A ball screw runs up the back of a moving camera mast, at the height of people's hands and hair. It needs a guard. Sizes: x outward and y across from the column's middle, heights from the screw's lower bearing plate.

- Screw at (115, −54). Its nut block fills x 87 to 137 and y −76 to −32, with 8 mm corners, and travels up and down.
- A flat slide plate carries the block. Its outer face is at x 87, and it leaves the guard on the side toward y 0. It is 168 mm high, without a narrow horn at each end, and travels between heights 25 and 443.
- Height to cover: from the bearing ring, 4 mm up, to the column's top plate at 468.
- A fixed channel offers a face at y −80, x 51 to 68, for M4 screws with nuts, at heights 79, 244 and 409. Its wall at x 68 closes the side toward the column, from height 38 to 430.
- The mast passes a cabinet wall at x 267, and 100 mm must stay free for a hand.
- Must come off for greasing. Ten a year.

Three sides need covering and the fourth must stay open for the slide, so one bent sheet covers them: 2 mm 5052, laser-cut and bent three times.

- The outer wall stands at x 146. It clears the nut block by 7 mm inside and leaves 121 mm to the cabinet.
- The far corner is bent in two steps of 45°. The block's rounded corner still passes by more than 2 mm.
- The last flange ends at x 93, 6 mm from the slide plate, and 6 mm is too narrow for a finger. But above and below the plate the slit is 25 mm wide, up to the channel's wall, and the turning screw lies only 29 mm behind it. The channel also stops 38 mm short of both end plates. The sheet alone would let fingers and hair reach the screw, so two bought bellows of coated fabric enclose the thread itself, one below the nut and one above. Hair that slips past the slide plate meets them too.
- The bellows are 44 mm across, as wide as the nut block, and clear the sheet by 4 mm. Inside, 16 mm leaves room for the 12 mm screw. The lower one follows the travel from 55 to 305 mm long: 16 folds, each 14 mm deep and 3 mm thick when shut, take 48 mm, and each opens by 19 of its 28 mm. The upper one has 20 folds and goes from 114 to 364 mm.
- A 1 mm plate, 44 mm across, lies under the heads of the nut's four screws. The folds would bar the key's way to these heads, so the lower bellows goes onto the plate only after they are tight. All four ends hold by hook-and-loop rings, the one on the plate 4 mm thick with holes for the heads, and pull off for greasing once the sheet is away. The lift's designer is asked to slip both bellows on before the screw is built in.
- One risk stays. Through the slit, or past the channel's ends, a finger can still get under the slide's horns, which close on rubber stops at the ends of the travel. If the lift stopped 25 mm short of both, a finger would have room there, but that takes 50 mm of its 250 mm of travel. The lead engineer must decide on that before the lift runs near people.
- The guard is 460 mm high, with 2 mm free at each end.
- Three M4 screws in a row, through a flange that lies on the channel, are all that hold it.

The bends also stiffen the thin sheet over its length.

The part in FreeCAD (millimetres):

```python
"""Screw guard. Covers three sides of the ball screw and its nut; on the open side two bought bellows round the screw keep hair and fingers off; the top of the lower bearing plate, where the brief's heights start, is at z = 186"""

import math
import FreeCAD as App
import Part
from FreeCAD import Vector

SHEET = 2
PLATE_Z = 8
PLATE_T = 12
PLATE_TOP = PLATE_Z + PLATE_T
COLUMN_SIZE = 40
COLUMN_L = 634
COLUMN_TOP = PLATE_TOP + COLUMN_L
COLUMN_BACK = 1.5 * COLUMN_SIZE
LIFT_AT = (115, -54)
BEARING_PLATE_Z, BEARING_PLATE_T = 166, 20
SHOULDER_Z = BEARING_PLATE_Z + BEARING_PLATE_T
GUIDE_H = 16
GUIDE_BED = 1
SLIDE_X, SLIDE_T = COLUMN_BACK - GUIDE_BED + GUIDE_H, 12
RETAINER_T = 4
LIFT_GUARD_X = 51
LIFT_GUARD_Y = -80
LIFT_GUARD_SCREWS = [(57.5, z) for z in (265, 430, 595)]
CLEARANCE = {3: 3.4, 4: 4.5, 5: 5.5, 6: 6.6, 8: 9}


def polar(r, angle, about=(0, 0)):
    return (about[0] + r * math.cos(math.radians(angle)), about[1] + r * math.sin(math.radians(angle)))


def heading(a, b):
    return math.degrees(math.atan2(b[1] - a[1], b[0] - a[0]))


def outline(*corners):
    """A polygon of (x, y) or (x, y, corner radius)."""
    points = [Vector(c[0], c[1], 0) for c in corners]
    edges, ends = [], []
    for i, corner in enumerate(corners):
        p = start = end = points[i]
        if len(corner) == 3:
            radius = corner[2]
            u = (points[i - 1] - p).normalize()
            v = (points[(i + 1) % len(points)] - p).normalize()
            half = u.getAngle(v) / 2
            start = p + u * (radius / math.tan(half))
            end = p + v * (radius / math.tan(half))
            middle = p + (u + v).normalize() * (radius / math.sin(half) - radius)
        if ends:
            edges.append(Part.LineSegment(ends[-1][1], start).toShape())
        if len(corner) == 3:
            edges.append(Part.Arc(start, middle, end).toShape())
        ends.append((start, end))
    edges.append(Part.LineSegment(ends[-1][1], ends[0][0]).toShape())
    return Part.Face(Part.Wire(edges))


def folded(t, *points):
    """The section of a sheet that lies left of a line; the inside radius of its bends is t."""
    ways = [heading(a, b) for a, b in zip(points, points[1:])]
    near, far = [], []
    for point, a, b in zip(points, ways[:1] + ways, ways + ways[-1:]):
        bend = (b - a + 180) % 360 - 180
        other = polar(t / math.cos(math.radians(bend / 2)), a + bend / 2 + 90, point)
        near.append((*point, 2 * t if bend > 0 else t) if bend else point)
        far.append((*other, t if bend > 0 else 2 * t) if bend else other)
    return outline(*near, *far[::-1])


def slab(face, z0, z1):
    """Extrudes a face in the XY plane from z0 to z1."""
    return face.translated(Vector(0, 0, z0)).extrude(Vector(0, 0, z1 - z0))


x, y = LIFT_AT[0] + 31, LIFT_GUARD_Y - SHEET
guard = slab(folded(SHEET, (LIFT_GUARD_X, y), (x, y), (x, -39), (x - 14, -25), (SLIDE_X + SLIDE_T + 6, -25)), SHOULDER_Z + RETAINER_T + 2, COLUMN_TOP - 2)
for screw_x, screw_z in LIFT_GUARD_SCREWS:
    guard = guard.cut(Part.makeCylinder(CLEARANCE[4] / 2, SHEET, Vector(screw_x, y, screw_z), Vector(0, 1, 0)))

result = guard
Part.show(result)
```
